Frame for a gesture hand's fixed palm section; ten yearly, indoors. Millimetres: x thumbward, y behind palm face, z fingerward.

- Arm: z=0, centre (18.5,20); four M3 on 22×14, 10 spigot, 3 dowel at x=9.
- Board: y=4.6; 1.5 dowels at (x,z) (32.1,80.8), (2.8,8.2); 1.6 screws (32.3,84.5), (9.3,89.5), (2.8,4.4), (34.9,2.7).
- Cover: y=30.6; screws (32.1,80.4), (9.3,85.4), (30,17).
- Knuckle pins, 1.5, along y: (32.9,96.4), (9.3,101.4). Keels 3 wide, 7.3–9.6 below, stop at ±15°: 72 N.
- Motors 8×18, along y, faces y=13.2: (32.8,71.1), (29.6,57.2), (10.5,76.1), (8.1,62.1).
- Motors facing wristward: (7.5,13,33), journal 11.2 ahead; (20.1,11.7,24.5), journal 19.8 ahead, tilted 10° like the thumb pin. Shared clamp screw: (13.25,35.4).
- Thumb pin 1.5 through (30.9,4.5,12.6), barrel 14.8; its 8.3-radius dog stops at −18°: 180 N.
- Arm socket 12.5×4.2×8.2 at x=12.25; thumb-lead sleeve 3.5, (31.5,25,35).

So many axes must agree with one another that a single piece is best: sintered PA12, with its bores drilled and reamed in one jig. At ten a year a mould would not pay, and powder supports the overhanging lugs.

The wrist plate is 4.6 mm thick and takes 4 mm inserts for the arm's screws. A 3 mm web, cut down to 2 mm where it passes the thumb drive's disc, runs from it to the upright motors, so the circuit board does not have to carry the hand alone.

Those four motors stand in 10.8 mm sleeves. Each gearhead sits in a reamed 8.03 mm bore with 1.4 mm of wall, the can is keyed by its flats, and a set screw holds it. The two lengthwise motors lie in saddles open to the back, where one clamp can press on both.

Jaws below each knuckle slope at 15°, so the keel lands flat. Two lugs hold the thumb pin, and an anvil beside the lower one meets the dog. A brace ties the upper lug to the motor's saddle.

CAD program (build123d, mm):

```python
"""Main carrier."""

import functools
import math
from build123d import *

PIN = 1.5
UNDER = 0.01  # bores are printed with stock and then machined; they are drawn with only this much of it
PIN_HOLE = 4.0  # depth of the dowel pins' holes
PLAY = 0.2  # between faces that pass each other
LEAD_IN = 0.3
PANEL_T, BOARD_T = 3.0, 1.6
BOARD_BACK = PANEL_T + BOARD_T
KNUCKLE_Y = 11.0
MOTOR_Y = 13.2  # faces of the knuckle motors
RAYS = {"index": (32.9, 96.4, 3.0), "middle": (9.3, 101.4, 0.0), "ring": (-14.2, 96.7, -3.5), "little": (-37.7, 86.9, -8.0)}  # knuckle x, z and fan angle
SPREAD = 15
BLOCK_BACK = 4.4
KEEL_W = 3.0
JAW_X, JAW_Y, JAW_TOP, JAW_FOOT, KEEL_FLOOR = 6.6, (10.0, 16.0), 7.3, 13.0, 10.0  # the jaws: half width, depths, and distances below the knuckle
BALL_RISE = 1.9
SHANK_LEAD = 0.2
STUD_HOLE, STUD_BOSS = 2.05, 4.4  # the studs are bedded in epoxy
CRANK_X = 1.2
ROD_LENGTHS = {1: 25.0, -1: 39.0}  # from ball to ball: thumb side, far side
CRANK_DROP = 0.3  # a crank stands level when its rod's top is so far below the knuckle
EAR_IN = 5.9
LUG_OUT = EAR_IN - PLAY
LARGE_D = 8.0
LARGE_L = 18.0
LARGE_FLATS = 6.0
GEARHEAD_L = 8.0
LOBE_R = 6.3
DISC_TOP = 1.6
NOSE_D = 3.6
BAND_W = 3.0
BAND_END = DISC_TOP + BAND_W + 3 * PLAY
SLEEVE_D, SLEEVE_END, SEAT_D, SEAT_RELIEF, SEAT_PLAY, SADDLE_START = 10.8, 27.5, 8.03, 1.6, 0.2, 3.2  # SEAT_D is reamed; SEAT_PLAY is that of the printed seats
SET_SCREW = 2.0
SET_SCREW_L = 4.0
SET_SCREW_Y = 22.8
SET_SCREW_BOSS = 4.8
SET_SCREW_PILOT, SET_SCREW_OUT = 0.85 * SET_SCREW, LARGE_FLATS / 2 + SET_SCREW_L
SET_SCREW_SIDES = {"index": 1, "middle": -1, "ring": -1, "little": -1}
THUMB_AT, THUMB_LEAN = (30.9, 4.5, 12.6), -10  # opposition axis
BARREL_L = 14.8
DOG_R = 8.3
DOG_TOP = -5.6
DOG_FLANK, ANVIL_BACK = [(DOG_R, 142), (4.8, 176)], -9.5  # where the two meet, as radius and angle: it slopes like a tooth's, to spare the dog's root
BRACE_TOP = 21.0  # a brace ties the thumb's upper lug to the motor's saddle
SPUR_M = 0.8
SECTOR_Z = 18
SPUR_Z = 10
MESH_ANGLE = 140
THUMB_MOTOR_Z, THUMB_NOSE = 13.6, 19.8  # along the opposition axis, and from the motor's face
BUNDLE_SLEEVE = (3.5, 2.1, 4.0)
PALM_EXIT, EXIT_LUG, EXIT_SLOT = ((31.5, 25.0, 35.0), (0.3, 0, -1)), 6.4, 1.0  # in a lug of the main carrier, which is slotted for the leads
WALL = 1.6
COVER_ROWS = [(20, 0.5, 2.5, 0), (24.5, -0.3, 1.9, 0), (29, -1.7, 0.2, 0), (32, -3.4, -2.2, -0.9), (34, -6.0, -5.2, -3.0)]
DEPTH = COVER_ROWS[-1][0]
TOP_SCREW = 11.9  # below each knuckle
TOP_DOWEL, MAIN_DOWEL, DOWEL_BOSS = 15.6, (2.8, 8.2), 4.2  # two dowels set each board on its carrier
WRIST_SCREWS = {"little": [(-20.1, 5.0)], "ring": [(-14.9, 5.0)], "main": [(2.8, 4.4), (34.9, 2.7)]}
SCREW_L = 8.0
SCREW_PILOT = 1.3
SCREW_SUNK = 1.7
SECTIONS = {"main": ("index", "middle"), "ring": ("ring",), "little": ("little",)}
COVER_POST, COVER_SEAT = 16.0, 30.6  # below each knuckle, and the depth of the posts' tops
COVER_SCREWS = {"little": [(-28.0, 11.0)], "ring": [(-9.5, 10.0)], "main": [(30.0, 17.0)]}
BEAM_BACK, SPINE_Y, FOOT_W, CORNER_BOSS = 18.4, (10.5, 14.5), 5.6, 3.4  # carriers
WRIST_AT, WRIST_PATTERN, WRIST_T, INSERT_D, INSERT_L = (18.5, 20.0), (22, 14), 4.6, 4.0, 4.0  # wrist face with four M3 heat-set inserts
WRIST_PILOT, WRIST_DOWEL, WRIST_DOWEL_X = 10.0, 3.0, -9.5  # reamed H7 for the arm's spigot and its ISO 2338 dowel
WEB, WEB_T, WEB_BACK = [(30, 3), (28.4, 22), (24.6, 34), (23.2, 56)], 3.0, 27.0  # carries the hand from the wrist face to the knuckle motors
CUP_MOTOR, CUP_ARMS, CUP_START = (7.5, 13.0, 33.0), {"ring": 4.6, "little": 14.0}, 25
CUP_STUDS = {"ring": (ROD_LENGTHS[1], 16.4), "little": (ROD_LENGTHS[-1], 24.0)}  # length of the rod, and depth of its far ball
CUP_LEVEL = CUP_MOTOR[2] - BAND_END - BALL_RISE
CUP_NOSE = 11.2  # from the motor's face
DISC_ROOM_BACK = 1.0  # the room for a lengthwise drive's hub and disc ends so far behind its motor's face
CLAMP_AT = (13.25, 35.4)
CLAMP_Y = (17.2, 20.6)
CLAMP_POST = 3.3
CLAMP_GAP = 0.4
ARM_SOCKET = (12.25, 0.4)
EH_SIZE = (12.5, 8.2, 4.2)


def sin(degrees):
    return math.sin(math.radians(degrees))


def cos(degrees):
    return math.cos(math.radians(degrees))


def polar(r, degrees):
    return r * cos(degrees), r * sin(degrees)


def point(frame, x=0.0, y=0.0, z=0.0):
    return (frame * Pos(x, y, z)).position


def front(y):
    """Sketch plane with coordinates (x, z); extrudes toward the palm side."""
    return Plane.XZ.offset(-y)


def slab(x0, x1, y0, y1, z0, z1, mode=Mode.ADD):
    with Locations(((x0 + x1) / 2, (y0 + y1) / 2, (z0 + z1) / 2)):
        Box(abs(x1 - x0), abs(y1 - y0), abs(z1 - z0), mode=mode)


def round_x(d, x0, x1, y=0.0, z=0.0, mode=Mode.ADD):
    with Locations(((x0 + x1) / 2, y, z)):
        Cylinder(d / 2, abs(x1 - x0), rotation=(0, 90, 0), mode=mode)


def round_y(d, y0, y1, x=0.0, z=0.0, mode=Mode.ADD):
    with Locations((x, (y0 + y1) / 2, z)):
        Cylinder(d / 2, abs(y1 - y0), rotation=(90, 0, 0), mode=mode)


def round_z(d, z0, z1, x=0.0, y=0.0, mode=Mode.ADD):
    with Locations((x, y, (z0 + z1) / 2)):
        Cylinder(d / 2, abs(z1 - z0), mode=mode)


def bore(d, mouth, along, depth, lead=LEAD_IN):
    """A hole for a drill or reamer of size d, with a lead-in chamfer at its mouth."""
    r = (d - UNDER) / 2
    with Locations(Plane(mouth, z_dir=along).location):
        Cylinder(r, depth, align=UPWARD, mode=CUT)
        Cone(r + lead, r, lead, align=UPWARD, mode=CUT)


def two_flats(d, across, z0, z1):
    """A motor's case along z with its flats toward +y and -y, or the room for it."""
    with BuildPart(mode=Mode.PRIVATE) as case:
        round_z(d, z0, z1)
        slab(-d, d, -across / 2, across / 2, z0, z1, KEEP)
    return case.part


CUT, KEEP, UPWARD = Mode.SUBTRACT, Mode.INTERSECT, (Align.CENTER, Align.CENTER, Align.MIN)
FAR = 150
AGAINST_Y = Rot(90, 0, 0)
THUMB = Pos(*THUMB_AT) * Rot(0, THUMB_LEAN, 0)
MESH_AT = polar(SPUR_M * (SECTOR_Z + SPUR_Z) / 2, MESH_ANGLE)


def exit_frame(inner_end, outward):
    return Plane(inner_end, x_dir=Vector(0, 1, 0).cross(Vector(outward)), z_dir=outward).location


def cut_exit(place, sleeve):
    """The hole of a lead sleeve, with a shoulder at its inner end."""
    d, inside, length = sleeve
    with Locations(exit_frame(*place)):
        round_z(d, 0, length + 2, mode=CUT)
        round_z(inside + 2 * PLAY, -1.5, 0, mode=CUT)


RAY_FRAMES = {name: Pos(x, 0, z) * Rot(0, fan, 0) for name, (x, z, fan) in RAYS.items()}
CUP_SEAT = Pos(*CUP_MOTOR) * Rot(180, 0, 0)
CUP_DISC = CUP_SEAT * Rot(0, 0, CUP_START - 90)
CUP_PINS = {name: CUP_DISC * Pos(arm, 0, BAND_END + BALL_RISE) for name, arm in CUP_ARMS.items()}
CUP_ENDS = {name: Pos(CUP_PINS[name].position.X - math.sqrt(rod**2 - (CUP_PINS[name].position.Y - y) ** 2), y, CUP_LEVEL) * Rot(180, 0, 0) for name, (rod, y) in CUP_STUDS.items()}
THUMB_SEAT = THUMB * Pos(*MESH_AT, THUMB_MOTOR_Z) * Rot(180, 0, 0)
NOSES = [CUP_SEAT * Pos(0, 0, CUP_NOSE), THUMB_SEAT * Pos(0, 0, THUMB_NOSE)]  # where the lengthwise drives bear on the carrier


def on_ray(name, x, z):
    at = point(RAY_FRAMES[name], x, 0, z)
    return at.X, at.Z


def crank_axes(part):
    return [on_ray(name, s * CRANK_X, -length - CRANK_DROP) for name in SECTIONS[part] for s, length in ROD_LENGTHS.items()]


def motor_seats(part):
    """The faces of a section's knuckle motors, with x toward the set screw."""
    return [RAY_FRAMES[name] * Pos(s * CRANK_X, MOTOR_Y, -length - CRANK_DROP) * AGAINST_Y * Rot(0, 0, 90 - 90 * SET_SCREW_SIDES[name])
            for name in SECTIONS[part] for s, length in ROD_LENGTHS.items()]


def dowels(part):
    return [on_ray(SECTIONS[part][0], 0, -TOP_DOWEL), MAIN_DOWEL if part == "main" else COVER_SCREWS[part][0]]


def panel_screws(part):
    return [on_ray(name, 0, -TOP_SCREW) for name in SECTIONS[part]] + WRIST_SCREWS[part]


def cover_screws(part):
    return [on_ray(name, 0, -COVER_POST) for name in SECTIONS[part]] + COVER_SCREWS[part]


def wrist_face(more=0.0):
    with BuildSketch(mode=Mode.PRIVATE) as plate:
        with Locations(WRIST_AT):
            RectangleRounded(WRIST_PATTERN[0] + 7 + 2 * more, WRIST_PATTERN[1] + 7 + 2 * more, 3.5 + more)
    return plate.sketch


def cut_arm_socket(up_to):
    (x, z), (wide, long, _) = ARM_SOCKET, EH_SIZE
    slab(x - wide / 2 - 0.3, x + wide / 2 + 0.3, BOARD_BACK - PLAY, up_to, -1, z + long + 0.3, CUT)


def add_rib(a, b, width, y0, y1):
    """A straight rib between two places (x, z)."""
    with BuildSketch(front(y0)) as rib:
        with BuildLine():
            line = Line(a, b)
        SlotArc(line, width)
    extrude(rib.sketch, y1 - y0, dir=(0, 1, 0))


@functools.cache
def motor_seat(open_back):
    """The room of an 8 mm gear motor: it is keyed by the flats of its can, and the back of its gearhead stands on their ends. A saddle is open toward the back; a sleeve is reamed."""
    d, across = LARGE_D + SEAT_PLAY, LARGE_FLATS + SEAT_PLAY
    with BuildPart() as seat:
        add(two_flats(d, across, -GEARHEAD_L, -LARGE_L - 5), rotation=(0, 0, 90))
        round_z(d, -GEARHEAD_L, 0 if open_back else SEAT_RELIEF - GEARHEAD_L)
        if open_back:
            slab(-d / 2, d / 2, 0, -2 * d, 0, -GEARHEAD_L)
            slab(-across / 2, across / 2, 0, -2 * d, -GEARHEAD_L, -LARGE_L - 5)
    return seat.part


def add_main_frame():
    """Wrist plate, the thumb's two lugs and the anvil for its dog, the lug for its leads, and the bearings of the two lengthwise drives with the saddles in which their motors are clamped."""
    half = BARREL_L / 2 + PLAY
    cup_x, cup_y, cup_z = CUP_MOTOR
    extrude(wrist_face(), WRIST_T)
    slab(0.9, 27, BOARD_BACK, 12, WALL + PLAY, WRIST_T)
    bearing = cup_z - CUP_NOSE
    add_rib((2.2, 4), (2.2, bearing - 1.4), 2.4, BOARD_BACK + 2.4, SPINE_Y[1])
    slab(1.0, 14, 9.5, 16, bearing - 3.4, bearing)
    add_rib((11.4, bearing - 1.4), (14.9, cup_z - 4), 2.6, 7.2, SPINE_Y[1])  # ties the cupping crank's bearing to the saddles, between the two discs
    slab(cup_x - SLEEVE_D / 2 - 1.1, 14.4, 7.2, cup_y + 2, cup_z + SADDLE_START, cup_z + 13)
    slab(13.4, 17, 7.2, cup_y + 1.5, cup_z - 5.5, cup_z + SADDLE_START)
    add_rib((2.2, cup_z + 5), (2.2, 53), 2.4, MOTOR_Y, BEAM_BACK)
    add_rib((2.2, 53), (6.5, 58.5), 2.4, MOTOR_Y, BEAM_BACK)
    for a, b in zip(WEB, WEB[1:]):
        add_rib(a, b, WEB_T, MOTOR_Y, WEB_BACK)
    add_rib((12, 58.5), (26.5, 55), 3.6, MOTOR_Y, BEAM_BACK)
    add_rib((11, 91), (30.5, 86.2), 2.2, MOTOR_Y + 1.6, BEAM_BACK)
    with Locations(THUMB):
        depth = PANEL_T - THUMB_AT[1]
        slab(-5.9, 3.6, depth, 9, -half - 2.3, -half)
        slab(MESH_AT[0] - 3, 1.2, 5.2, 13.5, -half - 1.9, -half)
        slab(-2.4, 2.0, depth, 13.5, half, half + 3)
        slab(-2.2, 1.2, 8.6, 13.5, -half - 1, THUMB_MOTOR_Z + 9)
        slab(MESH_AT[0] - SLEEVE_D / 2, -1.6, 2.4, MESH_AT[1] + 3, THUMB_MOTOR_Z + SADDLE_START, THUMB_MOTOR_Z + 13)
        slab(-2.4, 2.0, 2.4, 8.6, half, BRACE_TOP)
        round_z(2 * (DOG_R + PLAY), -half, DOG_TOP, mode=CUT)  # room for the dog
    (tip, root), edge = (polar(*corner) for corner in DOG_FLANK), BOARD_BACK - THUMB_AT[1]
    with BuildSketch(Plane(THUMB).offset(-half - 1)) as anvil:
        Polygon(root, tip, (ANVIL_BACK, tip[1] - 1), (ANVIL_BACK, edge), (root[0], edge), align=None)
        Circle(LUG_OUT + PLAY, mode=CUT)
    extrude(anvil.sketch, DOG_TOP + half + 1)
    slab(31.5, 35, PANEL_T, 11, WALL + PLAY, 4)
    round_y(CORNER_BOSS, PANEL_T, 11, *WRIST_SCREWS["main"][1])
    for seat in (CUP_SEAT, THUMB_SEAT):
        with Locations(seat):
            slab(-LOBE_R - 0.3, LOBE_R + 0.3, LOBE_R + 0.3, -FAR, -DISC_ROOM_BACK, BAND_END + 0.3, CUT)
    (x, z), post_top = CLAMP_AT, CLAMP_Y[0] - CLAMP_GAP
    add_rib((x, z - 0.6), (x - 0.3, z + 2.4), CLAMP_POST, 7.2, post_top)
    for seat in (CUP_SEAT, THUMB_SEAT):
        with Locations(seat):
            add(motor_seat(True), mode=CUT)
    round_y(SCREW_PILOT - UNDER, CLAMP_Y[1] - SCREW_L - 1, post_top, x, z, CUT)
    length = BUNDLE_SLEEVE[2]
    (x, y, z), _ = PALM_EXIT
    slab(WEB[2][0] + 1, x, y - 1.6, y + 1.6, z - length + 0.6, z)
    with Locations(exit_frame(*PALM_EXIT)):
        round_z(EXIT_LUG, -1, length)
        slab(-EXIT_SLOT / 2, EXIT_SLOT / 2, 0, EXIT_LUG, -1, length, CUT)
    cut_exit(PALM_EXIT, BUNDLE_SLEEVE)
    for nose in NOSES:
        with Locations(nose):
            round_z(NOSE_D + 1, 0, 2)
            round_z(PIN - UNDER, 0, 6, mode=CUT)
    with Locations(THUMB):
        round_z(PIN - UNDER, -20, half + 3, mode=CUT)
    cut_arm_socket(BOARD_BACK + EH_SIZE[2] + 0.3)
    bore(WRIST_PILOT, (*WRIST_AT, 0), (0, 0, 1), WRIST_T, 0.5)
    bore(WRIST_DOWEL, (WRIST_AT[0] + WRIST_DOWEL_X, WRIST_AT[1], 0), (0, 0, 1), WRIST_T)
    with Locations(WRIST_AT):
        with GridLocations(*WRIST_PATTERN, 2, 2):
            round_z(INSERT_D, 0, INSERT_L, mode=CUT)
            round_z(3.2, 0, WRIST_T + 0.5, mode=CUT)


@functools.cache
def spread_jaws():
    """The knuckle block's keel lands flat on one of them at each end of the spread."""
    stop = lambda below: ((KEEL_W / 2 + below * sin(SPREAD)) / cos(SPREAD), -below)
    half = [stop(KEEL_FLOOR), stop(JAW_TOP), (JAW_X, -JAW_TOP), (JAW_X, -JAW_FOOT)]
    with BuildPart() as jaws:
        with BuildSketch(front(JAW_Y[0])):
            Polygon(*half, *[(-x, z) for x, z in half[::-1]], align=None)
        extrude(amount=JAW_Y[1] - JAW_Y[0], dir=(0, 1, 0))
    return jaws.part


part = "main"

with BuildPart() as piece:
    for name in SECTIONS[part]:
        with Locations(RAY_FRAMES[name]):
            post = KNUCKLE_Y + BLOCK_BACK + PLAY
            slab(-FOOT_W / 2, FOOT_W / 2, BOARD_BACK, BEAM_BACK, -TOP_SCREW - 3, -KEEL_FLOOR)
            add(spread_jaws())
            slab(-2.2, 2.2, post, BEAM_BACK, -9, 0)
            round_y(4.4, post, BEAM_BACK)
            slab(-3.6, 3.6, MOTOR_Y, BEAM_BACK, -ROD_LENGTHS[-1], -8.6)
            bore(PIN, (0, BEAM_BACK, 0), (0, -1, 0), 4)
    with Locations(*motor_seats(part)):
        round_z(SLEEVE_D, 0, MOTOR_Y - SLEEVE_END)
        round_x(SET_SCREW_BOSS, 0, SET_SCREW_OUT - 2 * PLAY, z=MOTOR_Y - SET_SCREW_Y)
    for x, z in dowels(part):
        round_y(DOWEL_BOSS, BOARD_BACK, SPINE_Y[1], x, z)
    for x, z in cover_screws(part):
        round_y(4.6, MOTOR_Y + 0.4, COVER_SEAT, x, z)
    for x, z in WRIST_SCREWS[part][:1]:
        round_y(4.2, BOARD_BACK, SPINE_Y[1], x, z)
    if part == "main":
        add_main_frame()
    else:
        last, low, (x, y, _) = crank_axes(part)[-1], COVER_SCREWS[part][0], CUP_ENDS[part].position
        bend = (last[0] + 2.8, last[1] - 10)
        add_rib((last[0], last[1] - 4.5), bend, 3.6, MOTOR_Y, BEAM_BACK)
        add_rib(bend, low, 3.6, *SPINE_Y)
        add_rib(low, WRIST_SCREWS[part][0], 3.6, *SPINE_Y)
        top = CUP_LEVEL + BALL_RISE
        slab(min(x, bend[0]) - STUD_BOSS / 2, max(x, bend[0]) + STUD_BOSS / 2, SPINE_Y[0], y + STUD_BOSS / 2, top, top + 3.4)
        bore(STUD_HOLE, (x, y, top), (0, 0, 1), 3.4, SHANK_LEAD)
    with Locations(*motor_seats(part)):
        add(motor_seat(False), mode=CUT)
        bore(SEAT_D, (0, 0, 0), (0, 0, -1), GEARHEAD_L)
        round_x(SET_SCREW_PILOT - UNDER, 0, LARGE_D, z=MOTOR_Y - SET_SCREW_Y, mode=CUT)
    for x, z in dowels(part):
        bore(PIN, (x, BOARD_BACK, z), (0, 1, 0), PIN_HOLE, PLAY)
    for x, z in panel_screws(part):
        round_y(SCREW_PILOT - UNDER, PANEL_T, SCREW_SUNK + SCREW_L + 1, x, z, CUT)
    for x, z in cover_screws(part):
        round_y(SCREW_PILOT - UNDER, DEPTH - SCREW_SUNK - SCREW_L - 1, COVER_SEAT, x, z, CUT)

result = piece.part
```
